This part swings both legs of a small dancing toy the same way at once. A slider on the left moves up and down and tips it. Datum: its pivot, a fixed 4 mm post; depths run back from the front of the leg layer.

- Hip axes at (±11.2, 2.4). Each thigh has a slot 2.52 mm wide that points at the pivot. It starts 2.7 mm from the hip and is open beyond 4.85 mm.
- The thighs must swing about 20° each way.
- The leg layer is 4.36 mm deep.
- The slider's jaws are 2.48 mm apart, at depths from 4.6 to 6.8 mm, 1.5 mm above the pivot at mid stroke. They move 1.5 mm each way and stand about 7 mm to the left.
- Worst load: a hand squeezes the knees with 10 N, 24.7 mm from the hips. Both thighs then push this part the same way.
- 300,000 are needed each year.

A bar with two round knuckles fits both slots. At 7.35 mm from the pivot, a slide of 1.5 mm tips it 12°. The hips are only 4.1 mm further out, so each thigh turns 19.8°.

The squeeze puts 10 × 24.7 / 4.1 = 60 N on each knuckle. The part is therefore 4.2 mm thick, nearly the full layer, and its spokes taper from 5.6 mm at the middle. The highest stress is about 34 MPa, some 1.6 mm from the knuckle's centre. Moulded acetal bears that and slides well in the slots.

The knuckles are 2.4 mm across, but the spokes narrow to 1 mm there. The thigh turns 32° against the spoke, and its jaws would strike a spoke as wide as the knuckle.

The left knuckle runs on 2.2 mm behind the part as the slider's pin, with a 0.6 mm lead-in. The bore is 4.12 mm, with a lead-in at each face.

The model, in OpenSCAD:

```openscad
// Hip rocker. It lies between the thighs, with a knuckle in the fork of each. The left knuckle reaches on into the leg slider.

$fn = 96;

PLAY = 0.12;  // across the pivots and forks of the limbs
SIDE_PLAY = 0.08;  // on each face of a hip, a knee and a rocker
LEAD = 0.3;  // lead-in of pegs and holes
FORK_LEAD = 0.6;  // lead-in of forks and slots
HIP = [11.2, 0];
THIGH_THICK = 4.2;
LEG_PLANE = -SIDE_PLAY - THIGH_THICK / 2;
SCREW_POST = 4;
HIP_ROCKER = [0, -2.4];
HIP_ROCKER_R = 7.35;
HIP_ROCKER_HUB_R = 3.7;
HIP_KNUCKLE = 2.4;
HIP_KNUCKLE_NECK = 1;
HIP_SPOKE_ROOT = 5.6;
HIP_PIN_LENGTH = 2.2;
eps = 0.01;

function polar(radius, angle, start = [0, 0]) = start + radius * [cos(angle), sin(angle)];
function heading(a, b) = atan2(b[1] - a[1], b[0] - a[0]);
function both_sides(point) = [point, [-point[0], point[1]]];

HIP_LINE = heading(HIP_ROCKER, HIP);

// A post with a lead-in at its tip, which points down.
module peg(d, root, tip, at = [0, 0], lead = LEAD) {
    translate(at)
        rotate_extrude()
            polygon([[0, tip], [d / 2 - lead, tip], [d / 2, tip + lead], [d / 2, root], [0, root]]);
}

// The steel for a through hole with a lead-in at both mouths.
module bore(d, bottom, top, lead = LEAD) {
    r = d / 2;
    wide = r + lead + eps;
    rotate_extrude()
        polygon([
            [0, bottom - eps], [wide, bottom - eps], [r, bottom + lead],
            [r, top - lead], [wide, top + eps], [0, top + eps]
        ]);
}

// An arm from the origin to end, which tapers to that width.
module spoke(end, width, root) {
    way = heading([0, 0], end);
    polygon([
        polar(root / 2, way - 90),
        polar(width / 2, way - 90, end),
        polar(width / 2, way + 90, end),
        polar(root / 2, way + 90)
    ]);
}

HIP_PIN_TIP = LEG_PLANE - THIGH_THICK / 2 - HIP_PIN_LENGTH;

knuckles = both_sides(polar(HIP_ROCKER_R, HIP_LINE));

difference() {
    union() {
        translate([0, 0, -SIDE_PLAY])
            mirror([0, 0, 1])
                linear_extrude(THIGH_THICK) {
                    circle(HIP_ROCKER_HUB_R);
                    for (knuckle = knuckles)
                        spoke(knuckle, HIP_KNUCKLE_NECK, HIP_SPOKE_ROOT);
                    translate(knuckles[1])
                        circle(HIP_KNUCKLE / 2);
                }
        // This knuckle and its pin are one post.
        peg(HIP_KNUCKLE, -SIDE_PLAY, HIP_PIN_TIP, knuckles[0], lead = FORK_LEAD);
    }
    bore(SCREW_POST + PLAY, LEG_PLANE - THIGH_THICK / 2, LEG_PLANE + THIGH_THICK / 2);
}
```
